Deck and rear wall of a round robot vacuum, 330 mm across. Datum: robot centre on the floor, nose at −y.
- Chassis: floor top z 21.5, R162.3 at the rear; 2.9 screws rise through towers ending at z 64, at (±56,−126), (101,−88), (−86,−36), (−84,44), (98,66), (±44,130).
- Bumper, front half: lip at z 74.4, slides 4 back, rocks 2 sideways. Its 6.5 bosses pass through at (±155.5,−22), (±125.5,−94.5), (±59,−145.5).
- Lift-off cover, Ø299, underside z 77.6: 9 mm magnet bosses, 2.4 high, at (±75,−52), (0,118), each over a 6 × 3 magnet in the deck. It must stay true to the keys.
- Turret, Ø70 at (0,−28), Ø72 where it passes the deck: four 2.2 screws on R40.5, from 43°, seats z 72.
- Keys, 20 × 40 at (0,−105): screws 26 fore and aft, seats z 72.3.
- Bin, 121 × 70 at (16,57), catches fore and aft.
- Rear: port 35 × 18, z 40; eye 12 × 6, z 65; contacts 27 × 10 with two tabs, x ±67.5, z 70.
- Fan outlet right, speaker left, near y 60.
- 60,000 yearly.

One ABS moulding makes deck, rim and rear wall, so the rear wall has no seam. The deck is 2 mm thick and the wall 2.2.

In front the deck steps down to a ledge at z 74.2, 0.2 under the bumper's lip, and the bumper slides on it. Slots 12 × 21 mm in the ledge let the bumper's bosses move back and sideways.

The cover's three bosses sit in slots 9.4 × 10.8 mm that all point at the keys. If the cover shrinks more than the shell, it moves along the slots and stays centred on the keys, where a gap would show most.

Each side has 30 vent slots, 15 × 2.2 mm: air leaves on the right and sound on the left. The vents, and the openings in the rear wall, lie across the mould's pull, so three slides form them. That saves separate grilles, and 60,000 a year spread the cost of the slides. The wall under the contacts is turned 24° from the rear slide's pull, so raised pads with sides leaning 20° would be undercut by about 0.1 mm on their outer sides and catch on the slide. Theirs lean 26°, on a base 30 mm wide, which leaves a face of 27.7 mm on which the 27 mm contact lies flat.

Bosses hang from the deck for all screws from below, so none shows on top. The six pilot holes for turret and keys run out through the deck, but the cover hides them. ABS cracks first at sharp corners, so the screw bosses' roots have a radius of 0.5 mm, and the step's inside corners, where two walls meet, 1 mm. Pushed 4 mm back, the bumper's lip still clears the step's radius by 0.2 mm.

The part in build123d (millimetres):

```python
"""Upper shell."""

from math import atan2, cos, degrees, hypot, radians, sin, sqrt, tan
from build123d import *

WALL = 2
DRAFT = 0.6
LEAN = tan(radians(DRAFT))
COVE, RIB_COVE = WALL / 2, WALL / 4  # radius in the corner between two walls, and at the root of a rib or boss
SHUT_OFF = 4  # degrees that an edge leans where the mould's halves shut on each other
BOSS = 6
PILOT = 2.3
SMALL_BOSS = 4.6
SMALL_PILOT = 1.7
BODY_R, SKIRT_Z, RIM_Z = 165, 17, 81
COVER_Z = 80
COVER_T = 2.4
DECK_Z, LEDGE_Z, LIP_Z = COVER_Z - COVER_T, 74.2, 74.4
SHELL_END = 5.4
BUMPER_TRAVEL, BUMPER_FLOAT = 4, 2  # backward, and sideways at its ends as it rocks
TURRET = (0, -28)
TURRET_D = 70
TURRET_POST = -2
BUTTON_AT, BUTTON_D, BUTTON_Z = (0, -105), 20, 80.3
VENT_Z, VENT_PITCH, VENT_ROWS, VENT_H = 22.5, 5.3, 10, 2.2
VENT_COLUMNS = ((23, 38), (41, 56), (59, 74))  # along y
CONTACT_X = 67.5
CONTACT_Z = 70
CONTACT_W = 27
CONTACT_H = 10
PLATE_Z = 19.5
PLATE_TOP = PLATE_Z + WALL
SHELL_TOWERS = [(-56, -126), (56, -126), (101, -88), (-86, -36), (-84, 44), (98, 66), (-44, 130), (44, 130)]
TOWER_TOP = 64
STRIP_TOWERS = [(-155.5, -22), (-125.5, -94.5), (-59, -145.5), (59, -145.5), (125.5, -94.5), (155.5, -22)]
MAGNETS, SEAT_W, SEAT_L = [(-75, -52), (75, -52), (0, 118)], 9.4, 10.8
CAP_SCREWS = [(40.5 * cos(radians(a)), 40.5 * sin(radians(a))) for a in (45, 135, 225, 315)]
THROAT_Z = 38
THROAT_Y = 25.2
THROAT_LEAN = 9
KEY_SEAT = 3.2
KEY_SCREWS = [(0, -26), (0, 26)]
KEY_DROP = 11.2
REAR_EYE_Z = 65
BIN_X = (-44, 76)
BIN_REAR = 92
BIN_TOP = 75
PORT_Z, PORT_W, PORT_H = 40, 35, 18
PLAN, SIDE, FRONT = Plane.XY, Plane.YZ, Plane.XZ  # heights along +z, +x and -y


def polar(r, angle, about=(0, 0)):
    return about[0] + r * cos(radians(angle)), about[1] + r * sin(radians(angle))


def swung(spots, angle, origin):
    """Places on a part that is turned by an angle and set at an origin."""
    return [polar(hypot(x, y), angle + degrees(atan2(y, x)), origin) for x, y in spots]


def disc(d, *spots):
    with BuildSketch() as s:
        with Locations(*(spots or [(0, 0)])):
            Circle(d / 2)
    return s.sketch


def plate(w, h, r=0, *spots):
    with BuildSketch() as s:
        with Locations(*(spots or [(0, 0)])):
            RectangleRounded(w, h, r) if r else Rectangle(w, h)
    return s.sketch


def span(x0, x1, y0, y1, r=0):
    return plate(abs(x1 - x0), abs(y1 - y0), r, ((x0 + x1) / 2, (y0 + y1) / 2))


def oblong(w, h, *spots):
    with BuildSketch() as s:
        with Locations(*(spots or [(0, 0)])):
            SlotOverall(max(w, h), min(w, h), rotation=90 * (h > w))
    return s.sketch


def outline(*points, r=0, grow=0):
    """A closed outline. A point (x, y, "via") lies on an arc between its neighbours."""
    if sum(a[0] * b[1] - a[1] * b[0] for a, b in zip(points, points[1:] + points[:1])) < 0:
        points = points[::-1]
    with BuildSketch() as s:
        with BuildLine():
            for a, b, c in zip(points, points[1:] + points[:1], points[2:] + points[:2]):
                if len(b) == 3:
                    ThreePointArc(a, b[:2], c)
                elif len(a) == 2:
                    Line(a, b)
        make_face()
        if grow:
            offset(amount=grow, kind=Kind.INTERSECTION)
        if r:
            fillet(s.vertices(), r)
    return s.sketch


def pad(sketch, start, end, draft=DRAFT, on=PLAN, mode=Mode.ADD):
    """Extrudes a sketch from one height to another, narrowing by the draft as it goes."""
    way = on.z_dir * (1 if end > start else -1)
    faces = [on.offset(start).location * face for face in sketch.faces()]
    faces = [face if face.normal_at().dot(way) > 0 else -face for face in faces]
    return extrude(faces, amount=abs(end - start), taper=draft, mode=mode)


def pocket(sketch, start, end, draft=DRAFT, on=PLAN):
    pad(sketch, start, end, draft, on, Mode.SUBTRACT)


def lump(sketch, start, end, draft=DRAFT, on=PLAN):
    """The same extrusion as a tool body, not yet part of the piece."""
    return pad(sketch, start, end, draft, on, Mode.PRIVATE)


def corners(body, inside=True):
    """The edges at which a body's faces meet in an inside corner, or in an outside one."""
    normals, found = {}, ShapeList()
    for face in body.faces():
        for edge in face.edges():
            normal = face.normal_at(edge @ 0.5)
            other = normals.setdefault(edge, normal)
            if other.get_angle(normal) > 5 and (other.cross(normal).dot(edge % 0.5) > 0) == inside:
                found.append(edge)
    return found


def level(edges, z):
    """Those of the edges that lie at a height."""
    return ShapeList(edge for edge in edges if all(abs((edge @ t).Z - z) < 0.01 for t in (0, 0.5, 1)))


def rooted(body, floor, r=COVE):
    """A tool body with a fillet where it stands on, or hangs from, a floor at that height."""
    ground = lump(plate(500, 500), floor, floor + (-20 if body.center().Z > floor else 20), 0)
    whole = ground + body
    return whole.fillet(r, level(corners(whole), floor)) - ground


def stand(sketch, foot, top, r=RIB_COVE, draft=DRAFT):
    """A pad with a fillet at its foot."""
    add([rooted(body, foot, r) for body in lump(sketch, foot, top, draft).solids()])


def holes(d, spots, start, end, on=PLAN):
    pocket(disc(d, *spots), start, end, 0, on)


def pilots(spots, mouth, floor, on=PLAN, d=PILOT):
    """Cored holes for thread-forming screws."""
    pocket(disc(d + 0.1, *spots), mouth, floor, on=on)


def bosses(spots, foot, top, floor=None, on=PLAN, d=BOSS, pilot=PILOT, root=0):
    """Screw bosses from foot to top, cored down to floor; upright ones may have a fillet at their root."""
    plan = disc(d + 2 * LEAN * abs(top - foot), *spots)
    stand(plan, foot, top, root) if root else pad(plan, foot, top, on=on)
    pilots(spots, top, foot if floor is None else floor, on, pilot)


def turned(*points, mode=Mode.ADD, at=(0, 0)):
    """Revolves a profile of (radius, height) about an upright axis."""
    return revolve(Pos(*at) * (FRONT.location * outline(*points)), Axis((*at, 0), (0, 0, 1)), mode=mode)


def wall_r(z, depth=0):
    """The radius of the robot's wall at a height, that deep under its face."""
    return BODY_R - LEAN * (z - SKIRT_Z) - depth


def drum(depth):
    """The room inside the robot's wall, that deep under its face."""
    return turned((0, 0), (wall_r(0, depth), 0), (wall_r(90, depth), 90), (0, 90), mode=Mode.PRIVATE)


def sector(angle, rear):
    """What lies behind, or ahead of, the two radial ends of a wall."""
    end, far = polar(220, angle), 220 if rear else -220
    return lump(outline((0, 0), end, (end[0], far), (-end[0], far), (-end[0], end[1])), *((0, 90) if rear else (90, 0)))


def rim(*inner):
    """The wall and the raised rim that bumper and upper shell share, closed by an inner edge."""
    return turned((wall_r(SKIRT_Z, 2.2), SKIRT_Z), (BODY_R, SKIRT_Z), (wall_r(77), 77), (163.4, 79.7, "via"), (160.8, RIM_Z),
                  (159.2, 80.5), (155, 77.7, "via"), (150.3, 76.4), *inner, (150.3, LIP_Z), (155.8, 75.8, "via"),
                  (160.4, 78.7), (161.7, 78, "via"), (wall_r(76.6, 2.2), 76.6), mode=Mode.PRIVATE)


def under_rim():
    """All that lies within the wall and under the middle of the rim."""
    return turned((0, SKIRT_Z), (BODY_R, SKIRT_Z), (wall_r(77), 77), (160.6, 79.8), (155.4, 76.8), (150.3, 75.4), (148, 76.2), (0, 76.2),
                  mode=Mode.PRIVATE)


def throat_y(z, off=0):
    """The y, at a height, of the chassis's air inlet, whose leaning face the bin's front wedges against."""
    return THROAT_Y + off - (z - THROAT_Z) * tan(radians(THROAT_LEAN))


def contact_place(side):
    """On the rear wall's pad: x along the wall, y outward."""
    angle = degrees(atan2(CONTACT_X, sqrt(wall_r(CONTACT_Z) ** 2 - CONTACT_X ** 2)))
    return Rot(0, 0, -side * angle) * Pos(0, wall_r(CONTACT_Z) + 1, CONTACT_Z)


def flanks():
    height = LEDGE_Z - PLATE_TOP
    side = outline((-8.3, PLATE_TOP), (17, PLATE_TOP), (17 - LEAN * height, LEDGE_Z), (-8.3 + tan(radians(SHUT_OFF)) * height, LEDGE_Z))
    return drum(4.7) & lump(side, -200, 200, 0, SIDE)


def cover_seats(grow=0):
    """Slots for the top cover's bosses. They point at the keys, so the cover stays true there however it has shrunk."""
    slot = oblong(SEAT_L + 2 * grow, SEAT_W + 2 * grow)
    return Sketch() + [Pos(x, y) * Rot(0, 0, degrees(atan2(y - BUTTON_AT[1], x - BUTTON_AT[0]))) * slot for x, y in MAGNETS]


def bin_plan(z, grow=0):
    out = LEAN * (z - PLATE_TOP) + grow
    return span(BIN_X[0] - out, BIN_X[1] + out, throat_y(z, 3 - grow), BIN_REAR + out, 4 + grow)


BIN_MID, BIN_FACES = sum(BIN_X) / 2, (throat_y(BIN_TOP, 2.8), BIN_REAR + 1.5)  # the faces of the lid's catches, front and rear


def bin_ears(grow=0, reach=4.4):
    return span(BIN_MID - 7 - grow, BIN_MID + 7 + grow, BIN_FACES[0] - reach - grow, BIN_FACES[1] + reach + grow, 1 + grow)


under = DECK_Z - WALL
keys = [(BUTTON_AT[0] + x, BUTTON_AT[1] + y) for x, y in KEY_SCREWS]
with BuildPart() as p:
    # deck, with a lower ledge in front for the bumper to slide on
    turned((0, under), (143.5, under), (143.5, LEDGE_Z - WALL), (153, LEDGE_Z - WALL), (153, LEDGE_Z),
           (145.5, LEDGE_Z), (145.4, DECK_Z), (0, DECK_Z))
    fillet(corners(p.part), COVE)  # above and below the step
    pocket(oblong(8 + 2 * BUMPER_FLOAT, 21, *[(x, y + BUMPER_TRAVEL - 5.5) for x, y in STRIP_TOWERS]), LEDGE_Z, LEDGE_Z - WALL, 0)
    add(sector(SHELL_END, True) & lump(disc(330) - disc(284), 70, under, 0), mode=Mode.SUBTRACT)
    add(rim((149.5, 76.4), (149.5, DECK_Z), (141, DECK_Z), (141, under), (147, under), (147.5, LIP_Z)) & sector(SHELL_END, True))
    # end walls, and the flanks that close the gap behind the bumper
    ends = (under_rim() & sector(SHELL_END, True)) - Pos(0, 2.2) * sector(SHELL_END, True)
    room = drum(6.9) & lump(disc(340), 0, LEDGE_Z - WALL, 0)
    add(((ends + flanks()) & lump(disc(340) - disc(287), PLATE_TOP, 90, 0)) - room)
    for side in (-1, 1):
        # vent
        slots = [((a + b) / 2, VENT_Z + k * VENT_PITCH) for a, b in VENT_COLUMNS for k in range(VENT_ROWS)]
        vent = lump(oblong(VENT_COLUMNS[0][1] - VENT_COLUMNS[0][0], VENT_H, *slots), side * 170, side * 140, 0, SIDE)
        add(vent, mode=Mode.SUBTRACT)
        # pad and slots for the charging contact; the pad's sides lean more than the wall is turned from the slide's pull
        add(contact_place(side) * lump(plate(CONTACT_W + 3, CONTACT_H + 4, 2), 2.4, 0, 26, FRONT))
        x = side * CONTACT_X
        pocket(plate(9, 1.2, 0, *[(x, CONTACT_Z + k * (CONTACT_H / 2 + 0.18)) for k in (-1, 1)]), -160, -144.5, 0, FRONT)
    # emptying port and homing eye
    pocket(plate(PORT_W, PORT_H, 4, (0, PORT_Z)) + oblong(12, 6, (0, REAR_EYE_Z)), -170, -158, 0, FRONT)
    # openings and bosses under the top cover
    pocket(disc(TURRET_D + 2.6, TURRET) + oblong(BUTTON_D + 0.8, 2 * BUTTON_D + 0.8, BUTTON_AT), DECK_Z, under, 0)
    pad(bin_plan(BIN_TOP, 2.8) + bin_ears(2.8), under, under - 3, 0)
    pocket(bin_plan(BIN_TOP, 1) + bin_ears(1), DECK_Z, under - 3)
    bosses(SHELL_TOWERS, under, TOWER_TOP, root=RIB_COVE)
    bosses(swung(CAP_SCREWS, TURRET_POST, TURRET), under, 72, DECK_Z, d=SMALL_BOSS, pilot=SMALL_PILOT, root=RIB_COVE)
    bosses(keys, under, BUTTON_Z - KEY_DROP + KEY_SEAT, DECK_Z, d=SMALL_BOSS, pilot=SMALL_PILOT, root=RIB_COVE)
    pad(cover_seats(1.55), under, DECK_Z - 4.2)
    pad(disc(9, *MAGNETS), DECK_Z - 4.2, DECK_Z - 7)
    pocket(cover_seats(), DECK_Z, DECK_Z - 2.5, 0)
    holes(6.1, MAGNETS, DECK_Z - 2.5, DECK_Z - 5.5)

result = p.part
```
